A parallel gripper holds brass levers by their 12 mm square spindle while a belt grinder pulls at them. Two of these parts, one on each jaw, do the gripping. The datum is the gripper's centre line at the jaws' top face. With the grip closed, each jaw is 22 mm wide and reaches from 6 to 58 mm out, with M8 threads at 32.5 and 48 mm; round each sits a 12 mm centring sleeve, 3 mm proud. A jaw opens by 8 mm. The spindle stands on the centre line with 26 mm free to grip below the lever's hub, and its end must be at least 60 mm above the jaws to keep the gripper off the belt. Grip force is 1,500 N. The belt's 80 N acts up to 110 mm from the spindle. Abrasive dust; 1,000 a year.

The belt twists the lever with 80 × 0.11 = 9 N m. Flat pads would resist a turn about the spindle by the grip force alone, and a tilt in their own plane only by friction, so each finger has a channel 12.3 mm wide and 3.5 mm deep. The pair encloses 7 of the spindle's 12 mm. Opening by 8 mm clears the cheeks by 4.5 mm.

The finger is 92 mm high. It grips 24 mm of the spindle and leaves 2 mm under the hub, which puts the spindle's end 68 mm above the jaws. At its foot the stem is 12 × 22 mm. Gripping at about 80 mm bends it with 1,500 × 64 = 96,000 N mm, or 182 MPa. A 4.5 mm radius eases the corner to the foot.

O1 hardened to 50 HRC carries that easily; I choose it for wear by brass and grit. The L shape is milled from the side, the channel from the gripping face and the screw holes from below. The 16 mm foot takes two M8 screws, and its seats for the sleeves are ground after hardening, so a replacement finger returns to the same place.

The model, in build123d:

```python
"""Finger."""

import functools
from collections import namedtuple
from build123d import *

def facing(origin, normal, x):
    """A frame at origin whose z is normal."""
    return Location(Plane(origin, x, normal))


HERE = Location()
FLIP = Rot(180, 0, 0)
PITCH = {3: 0.5, 4: 0.7, 5: 0.8, 6: 1, 8: 1.25, 10: 1.5, 12: 1.75, 16: 2}
CLEARANCE = {3: 3.4, 4: 4.5, 5: 5.5, 6: 6.6, 8: 9, 10: 11, 12: 13.5, 16: 18}
LEAD_IN = 0.5
SLIP = 0.04
Bolts = namedtuple("Bolts", "at spots d length grip sink", defaults=(0,))
Holes = namedtuple("Holes", "at spots d depth thread kind fine", defaults=(0, "drill", 0))
Recess = namedtuple("Recess", "at w h r height island fit", defaults=(0, False))


def pitch_of(holes):
    return holes.fine or PITCH.get(holes.d, 0)


JAW_END = 58
STEM_W = 12
FINGER_L, FINGER_W, FINGER_FOOT, FINGER_PAD, CHEEK_H = 92, 22, 16, 26, 3.5
FINGER_BOLTS = Bolts(HERE, ((32.5, 0), (48, 0)), 8, 30, FINGER_FOOT)
CENTRING_SLEEVE = (8.4, 12, 6)  # one round each finger screw, half in the jaw and half in the finger


def broken(profile):
    """The corners of a profile; a third number breaks that corner with a chamfer."""
    points = []
    for k, corner in enumerate(profile):
        here = Vector(corner[:2])
        sides = [here + (Vector(other[:2]) - here).normalized() * corner[2] for other in (profile[k - 1], profile[(k + 1) % len(profile)])] if len(corner) > 2 else [here]
        points += [(p.X, p.Y) for p in sides]
    return points


def turned(*profile):
    """A profile of (radius, z) revolved about z."""
    with BuildPart() as part:
        with BuildSketch(Plane.XZ):
            with BuildLine():
                Polyline(*broken(profile), close=True)
            make_face()
        revolve(axis=Axis.Z)
    return part.part


def pad(w, h, r, z0, z1, draft=0):
    """A rounded block, w by h at z0, that narrows toward z1."""
    with BuildPart() as part:
        with BuildSketch(Plane.XY.offset(z0)):
            RectangleRounded(w, h, r)
        extrude(amount=z1 - z0, taper=draft)
    return part.part


def cutters(cuts):
    """The solids that a list of machined features takes away."""
    solids = []
    for cut in cuts:
        if isinstance(cut, Holes):
            r, core = cut.d / 2, (cut.d - pitch_of(cut)) / 2
            step = [(r, -cut.thread), (core, -cut.thread), (core, -cut.depth)] if 0 < cut.thread < cut.depth else [(r, -cut.depth)]
            hole = turned((0, 0), (r, 0), *step, (0, -cut.depth))
            solids += [cut.at * Pos(x, y) * hole for x, y in cut.spots]
        elif cut.w > 2 * cut.r or cut.h > 2 * cut.r:
            solids.append(cut.at * pad(cut.w, cut.h, cut.r, 0, cut.height))
        else:
            r, i, h = cut.r, cut.island / 2, cut.height
            outer = [(r, h - LEAD_IN), (r + LEAD_IN, h)] if cut.fit and not i else [(r, h)]
            inner = [(i - LEAD_IN, h), (i, h - LEAD_IN)] if cut.fit and i else [(i, h)]
            solids.append(cut.at * turned((i, 0), (r, 0), *outer, *inner))
    return solids


SLEEVE_DEPTH = CENTRING_SLEEVE[2] / 2
FINGER_OUTLINE = ((9, 0), (JAW_END, 0), (JAW_END, FINGER_FOOT), (21, FINGER_FOOT), (21, 48), (14, FINGER_L), (STEM_W / 2 - CHEEK_H, FINGER_L), (STEM_W / 2 - CHEEK_H, FINGER_L - FINGER_PAD), (9, FINGER_L - 40))
FINGER_CHANNEL = Recess(facing((STEM_W / 2, 0, FINGER_L - 17), (-1, 0, 0), (0, 0, 1)), 50, STEM_W + 0.3, 5.5, CHEEK_H)
FINGER_CUTS = [Holes(FLIP, FINGER_BOLTS.spots, CLEARANCE[FINGER_BOLTS.d], FINGER_FOOT)]
FINGER_SEATS = Holes(FLIP, FINGER_BOLTS.spots, CENTRING_SLEEVE[1] + SLIP / 2, SLEEVE_DEPTH + 0.5, 0, "flat")


def finger_outline():
    with BuildSketch(Plane.XZ) as outline:
        Polygon(*FINGER_OUTLINE, align=None)
        fillet(outline.vertices().sort_by_distance(FINGER_OUTLINE[3])[0], 4.5)
    return outline.sketch


@functools.cache
def make_finger():
    with BuildPart() as finger:
        extrude(finger_outline(), FINGER_W / 2, both=True)
        add(cutters([*FINGER_CUTS, FINGER_SEATS, FINGER_CHANNEL]), mode=Mode.SUBTRACT)
    return finger.part


result = make_finger()
```
